- Purpose: clamp the outer ring of the thrust bearing in a screw-driven slide, so that the screw can push and pull without end play.
- Datum: the bearing's exposed face at z 0, on the screw's axis; z points away from the bearing.
- The outer ring is 22 mm across, with 0.3 mm chamfers. Seals and inner ring, inside 19 mm diameter, must not be touched.
- The housing around it is tapped M24x1 from z 0.5 to z 6, where it opens into a wider recess.
- A turning boss, 12 mm across, comes through the middle up to z 7.6. There it widens to 28 mm.
- It is fitted and tightened from the open side before the boss goes in.
- Thrust: 750 N in use, 3,000 N if the motor stalls.
- Dry and dusty; 600 needed a year.

Thrust must reach only the outer ring, so the retainer is a threaded ring with a nose: 22 mm outside, 19 mm inside and 2 mm long up to the thread. Inside the ring's chamfer that leaves 76 mm² of contact, or 39 MPa at 3,000 N. A 0.5 mm relief inside the nose clears the seals.

The middle has to pass a 12 mm boss anyway, so the same opening is the tool socket: a hexagon of 14.1 mm for a 14 mm key. It clears the boss by 1 mm all round and needs no pin holes in the face.

At 6.5 mm long, the ring engages four turns of the M24x1 thread and ends 1.1 mm short of the boss's wide part. I turn it in 11SMnPb30, which cuts cleanly. Nose and thread are made in one chucking, so the clamping face is square to the thread. The socket is broached.

The part in FreeCAD (millimetres):

```python
"""Bearing retainer. Its nose, at z = 0, bears on the outer ring only; the turning boss passes through its hexagon socket."""

import math

import FreeCAD as App
import Part
from FreeCAD import Vector

LEAD_IN = 0.5
BEARING_D = 22
RELIEF_D, RELIEF_DEPTH = 19, 0.5  # keeps the retainer off the seals and the inner ring
RETAINER_THREAD = 24
RETAINER_L, RETAINER_NOSE_L = 6.5, 2
RETAINER_KEY, KEY_PLAY = 14, 0.1  # for an ISO 2936 hexagon key

nose, crest, relief, socket = BEARING_D / 2, RETAINER_THREAD / 2, RELIEF_D / 2, RETAINER_KEY / 2
profile = [
    (relief, 0), (nose, 0), (nose, RETAINER_NOSE_L - (crest - nose)), (crest, RETAINER_NOSE_L),
    (crest, RETAINER_L - LEAD_IN), (crest - LEAD_IN, RETAINER_L),
    (socket + 2 * LEAD_IN, RETAINER_L), (socket, RETAINER_L - 2 * LEAD_IN),
    (socket, RELIEF_DEPTH), (relief, RELIEF_DEPTH),
]
points = [Vector(x, 0, z) for x, z in profile]
retainer = Part.Face(Part.makePolygon(points + points[:1])).revolve(Vector(0, 0, 0), Vector(0, 0, 1), 360)

corner = (socket + KEY_PLAY / 2) / math.cos(math.pi / 6)
points = [Vector(corner * math.cos(i * math.pi / 3), corner * math.sin(i * math.pi / 3), 0) for i in range(6)]
hexagon = Part.Face(Part.makePolygon(points + points[:1])).extrude(Vector(0, 0, RETAINER_L))

result = retainer.cut(hexagon)
Part.show(result)
```
